In an underwater winch, a 50 mm shaft runs from a gearbox's hollow output to a ball bearing in the housing wall. This part fills the gap between them on the shaft: nominally 73 mm from the output's end to the bearing's inner ring. The housing is welded, so the true distance differs from one machine to the next. A rotary seal with a 60 mm lip runs on the part, 6 to 16 mm from the bearing end. The housing floods, with up to 2 bar outside the seal, and water must not creep along the shaft into the bearing either. The shaft turns at 19 rpm. Four are made a year.

This is a sleeve that also has to be a seal track, so it is turned from 304, which keeps a clean surface in water. The outside is 60 mm for the lip. Turning leaves a fine spiral that can carry water under the lip, so the track is then plunge-ground to Ra 0.2 to 0.8 µm. The seal comes on lip first, and a 60 mm lip needs an end of about 56 mm to lead it on. A common 0.8 mm chamfer narrows the end only to 58.4 mm, and its edge can cut or fold the lip. So the chamfer at the bearing end is 2 mm deep and 4 mm long: it narrows the end to 56 mm, and ends 2 mm short of the seal. The bore is 50.1 mm and slides over the shaft.

The lip stops water outside the sleeve, but not under it. So the bearing end has a recess 53.2 mm in diameter and 2.7 mm deep for an O-ring of 2 mm cord. The gap to the shaft is 1.6 mm, which squeezes the cord by a fifth. Under the long chamfer, the wall round the recess thins from 2.75 mm at the recess's floor to 1.4 mm at the end. The recess's own edge has a 0.3 mm chamfer, so 1.1 mm bears on the inner ring, a ring of 190 mm². The M12 screws in the shaft's ends clamp it with about 27 kN, which makes 140 N/mm², under the 205 N/mm² at which 304 yields.

The length is nominally 73 mm. The sleeve is turned a little longer, and its plain end is faced at assembly to suit the measured housing, so the bearings are not forced sideways.

CAD program (OpenSCAD, mm):

```openscad
// Gearbox spacer. Is faced at assembly to suit the welded housing, so that the bearings stay free.

$fn = 96;

WINCH_W = 330;
DRUM_SHAFT_D = 50;
CARTRIDGE_SEAT = -2;
DRUM_SEAL = [60, 90, 10];
SPACER_GROOVE = [53.2, 2.7];
HOIST_GEARBOX_W = 180;
SEAL_LEAD = [2, 4];  // depth and length of the chamfer that leads the seal's lip on
RUNNING = 0.1;
GROOVE_CHAMFER = 0.3;
BORE_CHAMFER = 0.5;

length = (WINCH_W - HOIST_GEARBOX_W) / 2 + CARTRIDGE_SEAT;

bore = DRUM_SHAFT_D + RUNNING;
groove = SPACER_GROOVE[0];
depth = SPACER_GROOVE[1];

module spacer() {
    rotate_extrude()
        polygon([
            [groove / 2, GROOVE_CHAMFER],
            [groove / 2 + GROOVE_CHAMFER, 0],
            [DRUM_SEAL[0] / 2 - SEAL_LEAD[0], 0],
            [DRUM_SEAL[0] / 2, SEAL_LEAD[1]],
            [DRUM_SEAL[0] / 2, length],
            [bore / 2 + BORE_CHAMFER, length],
            [bore / 2, length - BORE_CHAMFER],
            [bore / 2, depth],
            [groove / 2, depth]
        ]);
}

spacer();
```
